In each steering clutch of a power broom, this pinion passes up to 20 Nm to the wheel's gear, and runs free on its shaft when the clutch is open. The gear has 56 teeth of module 3, profile shift -0.3, 12 mm wide, at 105 mm centres. Torque arrives through a 6 mm thick, 112 mm slotted plate with a 30.1 mm hexagonal opening, at the pinion's inner end. The shaft journal is 19.05 mm, and a bronze bush of 22.2 mm outside diameter and 19.05 mm length runs on it. Between the shaft's shoulder and the outer bearing there is 21.7 mm. The gear lies 9.5 to 21.5 mm from that shoulder. Shock and gritty grease are normal. 3,000 a year.

The centre distance leaves 14 teeth for the pinion. At 14 teeth a standard profile would be undercut, so it is shifted by +0.3, which matches the gear's -0.3.

Twenty newton metres put 950 N on a tooth. The pinion turns four times for each turn of the wheel and meets shock, so it is 16MnCr5, case hardened. The teeth are 15 mm wide, so the 12 mm gear keeps almost its whole width in mesh.

The slotted plate is far larger than the teeth and would block the hob if it were one piece with them. Instead a 6.3 mm hub carries a milled hexagon, 30 mm across flats. Its corners are turned to 34 mm, below the 36.3 mm tooth root, so the hob runs out over it.

The total length of 21.3 mm leaves 0.4 mm end play. The bore is ground to 22.2 mm after hardening, for the bush.

The part in CadQuery (millimetres):

```python
"""Dog pinion."""

from math import acos, cos, degrees, pi, radians, sin, tan
import cadquery as cq


def polar(r, angle):
    return r * cos(radians(angle)), r * sin(radians(angle))


RING_IN = 6
MODULE = 3
BACKLASH = 0.2
FRAME_X = 160
FRAME_T = 4
FRAME_OUT = FRAME_X + FRAME_T
PINION_TEETH = 14
SHIFT = 0.3
PINION_W = 15
DOG_X = 136.5
DOG_HEX = 30


def teeth(count, shift=0):
    """An involute wheel's outline at 20 degrees, with a tooth on +x."""
    r, press = count * MODULE / 2, radians(20)
    base, tip, root = r * cos(press), r + MODULE * (1 + shift), r - MODULE * (1.25 - shift)

    def inv(a):
        return tan(a) - a

    def half(q):
        return degrees((pi / 2 + 2 * shift * tan(press)) / count - BACKLASH / 2 / r + inv(press) - inv(acos(base / q)))

    foot = max(base, root + 0.3 * MODULE)
    flank = [(q, half(q)) for q in (foot + (tip - foot) * k / 4 for k in range(5))]
    toe = flank[0][1] + degrees(0.1 * MODULE / root)

    outline = cq.Workplane("XY").moveTo(*polar(root, -toe))
    for k in range(count):
        a = 360 * k / count
        rise = [polar(q, a - h) for q, h in flank]
        fall = [polar(q, a + h) for q, h in reversed(flank)]
        outline = (
            outline.lineTo(*rise[0])
            .spline(rise[1:], includeCurrent=True)
            .threePointArc(polar(tip, a), fall[0])
            .spline(fall[1:], includeCurrent=True)
            .lineTo(*polar(root, a + toe))
            .lineTo(*polar(root, a + 360 / count - toe))
        )
    return outline.close()


DOG_PINION_X = FRAME_OUT - RING_IN - 0.2
DOG_HUB = (34, DOG_PINION_X - DOG_X - PINION_W)
DOG_BORE = 22.2


def make_dog_pinion():
    hub_d, hub_t = DOG_HUB
    top = cq.Workplane("XY", origin=(0, 0, PINION_W))
    dog = top.polygon(6, DOG_HEX / cos(radians(30))).extrude(hub_t)
    hub = top.circle(hub_d / 2).extrude(hub_t).intersect(dog)
    bore = cq.Workplane("XY").circle(DOG_BORE / 2).extrude(PINION_W + hub_t)
    return teeth(PINION_TEETH, SHIFT).extrude(PINION_W).union(hub).cut(bore)


result = make_dog_pinion()
```
